The left front leg of a toy is turned from inside its body by a pushing link. We need the crank between them. It goes in from inside; the leg is put on afterwards from outside.

Datum: the shoulder axis, with x outward from the toy's centre plane.
- Body bearing: from x 27.2 to 37.5, in ABS. Its bore is 8.6 mm at the outer end and widens inward at 0.55° a side, to 8.8 mm.
- Leg: starts at x 37.7 and has 3.7 mm of depth for a drive that can't slip round. A 2.3 × 8 screw from outside holds it on, its head bearing at x 42.6.
- Link: acetal, 2.8 mm thick, from x 21.6 to 24.4, with a 4.8 mm eye. Its centre is 10.3 mm forward and 12.3 mm below the axis when folded. A washer-head screw, 2.3 × 5, keeps it on.
- Folded, the crank's end stands on a rest 16.3 mm below the axis, from x 25.1 outward.

When it pushes, the link slips at 45 N; take that as the load. The crank turns 70°. 200,000 a year.

45 N on a 16 mm arm gives at most 0.72 N m, and the whole of it has to pass through an 8.6 mm hole. I mould the crank in PA6, which is tough and runs dry in ABS.

The journal is 8.4 mm at its outer end and widens inward with the mould's draft. Beyond it stands a hexagon 7 mm across flats. Over its corners that is 8.1 mm, so it still passes the bearing. It is pressed into the leg and twists at about 11 MPa.

The arm is 2.4 mm thick and ends in an 8 mm round, whose lower edge meets the rest. A 4.6 mm peg carries the link and leaves it 0.4 mm of side room under the screw's washer. At 45 N the peg bends at about 8 MPa.

A solid journal would sink and warp, so it is cored from inside to about 5 mm. The core stops 2 mm short of the hexagon, leaving a 5.7 mm hole for the leg's screw.

The part in FreeCAD (millimetres):

```python
"""Shoulder crank left. x runs outward from the toy's centre plane, y rearward and z up. The shoulder axis lies at y 6, z 35; side places are (y, z)."""

import math
import FreeCAD as App
import Part
from FreeCAD import Vector

DRAFT, FIT_DRAFT = 1.0, 0.55
PLAY = 0.2  # on the diameter of every moulded pivot
PILOT_D = 1.7
SHOULDER = (6, 35)
SHOULDER_CRANK = (16, 230)
LONG_JOURNAL_D = 4.6
CRANK_T = 2.4
LEG_LINK_X = 21.6
CRANK_X = 24.6
SHOULDER_D, SHOULDER_BOSS_D, CRANK_TIP_D = 8.4, 11.6, 8
KEY_AF, KEY_X = 7, (37.7, 41.4)  # the crank's hexagon, pressed into its leg


def polar(centre, radius, angle):
    return centre[0] + radius * math.cos(math.radians(angle)), centre[1] + radius * math.sin(math.radians(angle))


def bearing(a, b):
    return math.degrees(math.atan2(b[1] - a[1], b[0] - a[0]))


SHOULDER_PIN = polar(SHOULDER, *SHOULDER_CRANK)


def side(u, v, h):
    return Vector(h, u, v)


def hexagon(across, centre, h):
    points = [side(*polar(centre, across / math.sqrt(3), 60 * k), h) for k in range(6)]
    return Part.makePolygon(points + points[:1])


def strap(a, da, b, db, h0, h1):
    """A plate with its outline round two circles."""
    way, flare = bearing(a, b), math.degrees(math.acos((da - db) / 2 / math.dist(a, b)))
    a1, a2, a3 = [side(*polar(a, da / 2, angle), h0) for angle in (way + flare, way + 180, way - flare)]
    b1, b2, b3 = [side(*polar(b, db / 2, angle), h0) for angle in (way - flare, way, way + flare)]
    outline = Part.Wire([
        Part.Arc(a1, a2, a3).toShape(),
        Part.LineSegment(a3, b1).toShape(),
        Part.Arc(b1, b2, b3).toShape(),
        Part.LineSegment(b3, a1).toShape(),
    ])
    return Part.Face(outline).extrude(Vector(h1 - h0, 0, 0))


def cone(at, d0, d1, h0, h1):
    """A round feature of diameter d0 at h0 and d1 at h1."""
    return Part.makeCone(d0 / 2, d1 / 2, abs(h1 - h0), side(*at, h0), Vector(math.copysign(1, h1 - h0), 0, 0))


def post(at, d, h0, h1, draft=DRAFT):
    """A round boss, peg or hole of diameter d at h0, narrowing by the draft toward h1."""
    return cone(at, d, d - 2 * abs(h1 - h0) * math.tan(math.radians(draft)), h0, h1)


def rod(at, d, h0, h1, bevel):
    way = math.copysign(1, h1 - h0)
    knee = h1 - way * bevel
    shaft = Part.makeCylinder(d / 2, abs(knee - h0), side(*at, h0), Vector(way, 0, 0))
    return shaft.fuse(cone(at, d, d - 2 * bevel, knee, h1))


def widened(d, length):
    """The diameter of a drafted fit, so far from where it is d."""
    return d + 2 * length * math.tan(math.radians(FIT_DRAFT))


def hole(at, d, h0, h1, lead=0.3):
    """A drafted hole with a lead-in at its mouth h0 and diameter d at h1."""
    mouth = widened(d, abs(h1 - h0) - lead)
    knee = h0 + math.copysign(lead, h1 - h0)
    return cone(at, mouth + 2 * lead, mouth, h0, knee).fuse(cone(at, mouth, d, knee, h1))


def shoulder_key(across):
    """The end of a shoulder crank, and its socket."""
    h0, h1 = KEY_X[0] - 0.1, KEY_X[1]
    return Part.makeLoft([hexagon(across, SHOULDER, h0), hexagon(widened(across, h0 - h1), SHOULDER, h1)], True, True)


def make_shoulder_crank_left():
    face, core = CRANK_X + CRANK_T, KEY_X[0] - 2
    part = strap(SHOULDER, SHOULDER_BOSS_D - PLAY, SHOULDER_PIN, CRANK_TIP_D, CRANK_X, face)
    part = part.multiFuse([
        post(SHOULDER, widened(SHOULDER_D, KEY_X[0] - face), face, KEY_X[0], FIT_DRAFT),
        shoulder_key(KEY_AF),
        rod(SHOULDER_PIN, LONG_JOURNAL_D, face, LEG_LINK_X - PLAY, 0.2),
    ]).removeSplitter()
    for tool in (
        hole(SHOULDER, PILOT_D, KEY_X[1], core - 0.1),
        post(SHOULDER, 5, CRANK_X - 0.1, core),
        hole(SHOULDER_PIN, PILOT_D, LEG_LINK_X - PLAY, face),
    ):
        part = part.cut(tool)
    return part.removeSplitter()


result = make_shoulder_crank_left()
Part.show(result)
```
